We need 30,000 magnetic cores a year for a 1000/5 A current transformer, each linking a single-turn bar to 200 secondary turns that must make 3.9 V at 50 Hz with an error inside 0.5%, yet saturate below five times rated current. Measured from the window's axis, the core surrounds an insulating tunnel that is 88.1 wide and 27 high with 3.3 mm corner radii, and that reaches 31.8 at a notch above the axis. Insulation and wire add 3.9 mm inside the core, 2.7 mm outside and 3.3 mm on each side, and all of it goes into a housing 120 x 97 x 36 mm inside.

Flux sets the section: 6.3 x 28 mm is 176 mm², and 3.9 / (4.44 x 50 x 200 x 0.000176) gives 0.5 T. Saturation near 2 T then comes at about four times rated current.

The tunnel is much wider than it is high, so the eye is an oval of 101 x 72. Its half height of 36 leaves 0.3 mm over the notch once 3.9 mm of insulation and wire are in. Its round ends clear the tunnel's corners by about 0.6 mm. The width of 28 becomes 34.6 when wound, inside the 36 mm housing.

I wind 0.3 mm grain-oriented strip, 21 turns for the build, and weld the end. The flux follows the grain all round and no steel is lost from the eye, as it would be with stamped rings. An anneal removes the winding stress, which would raise the magnetising current and so the error.

The part in CadQuery (millimetres):

```python
"""Core."""

import cadquery as cq

EYE, CORE_BUILD, CORE_W = (101, 72), 6.3, 28

ring = (
    cq.Workplane("XY")
    .slot2D(*(size + 2 * CORE_BUILD for size in EYE))
    .slot2D(*EYE)
    .extrude(CORE_W / 2, both=True)
)

result = ring
```
